Four of these join a drone's landing legs to the underside of its body. Taking that flat underside as datum, two M5 screws 40 mm apart, in line fore and aft, come down through metal sleeves and reach 10 mm below it. Midway between them a vertical aluminium tube of 20 mm diameter has to be held for good. Its foot touches the ground 107 mm to the side and 56 mm fore or aft of the tube's axis and carries 153 N at full load; in the air, a snagged hose can pull the leg down with 280 N. The place gets wet. Make 1,200 a year.

The foot's offset of 121 mm turns 153 N into 18.5 N·m at the body, so the tube needs a deep socket more than a strong bolt. I mill the seat from 6061 and anodise it.

The socket is 34 mm deep, 1.7 times the tube's diameter. Over that length the moment gives an edge pressure of about 6 × 18,500 / (20 × 34²) = 4.8 MPa, easy for epoxy. The bore is 20.4 mm, which leaves 0.2 mm all round for the adhesive, and a small cone at the mouth leads the tube in. A cross hole for an M5 bolt, 25 mm down, holds the leg if the bond fails.

A 4 mm floor closes the socket at the top. The flange is 10 mm thick and tapped right through, so both screws use their full reach, two diameters of thread. Below it only a 27 mm square block remains round the tube.

CAD program (CadQuery, mm):

```python
"""Leg seat. It hangs from z = 0."""

import cadquery as cq

CLEAR = {3: 3.4, 4: 4.5, 5: 5.5, 6: 6.6, 8: 9}
SEAT_PITCH = 40
LEG_D = 20
SEAT_W, SEAT_FLANGE, SEAT_H, SEAT_FLOOR, SEAT_R, SEAT_CROSS = 27, 10, 38, 4, 7, 25
SEAT_PLAY = 0.4
SEAT_LEAD = 0.8

flange = (
    cq.Workplane("XY")
    .rect(SEAT_PITCH + 2 * SEAT_R, SEAT_W)
    .extrude(-SEAT_FLANGE)
    .edges("|Z")
    .fillet(SEAT_R)
)
socket = (
    cq.Workplane("XY")
    .rect(SEAT_W, SEAT_W)
    .extrude(-SEAT_H)
    .edges("|Z")
    .fillet(SEAT_R)
)
cross = (
    cq.Workplane("XZ")
    .center(0, -SEAT_CROSS)
    .circle(CLEAR[5] / 2)
    .extrude(SEAT_W, both=True)
)

seat = (
    flange.union(socket)
    .faces("<Z")
    .workplane(origin=(0, 0, -SEAT_H))
    .hole(LEG_D + SEAT_PLAY, SEAT_H - SEAT_FLOOR)
    .faces("<Z")
    .edges(cq.selectors.RadiusNthSelector(-1))
    .chamfer(SEAT_LEAD)
    .faces(">Z")
    .workplane(origin=(0, 0, 0))
    .pushPoints([(side * SEAT_PITCH / 2, 0) for side in (-1, 1)])
    .hole(5, SEAT_FLANGE)
    .cut(cross)
)

result = seat
```
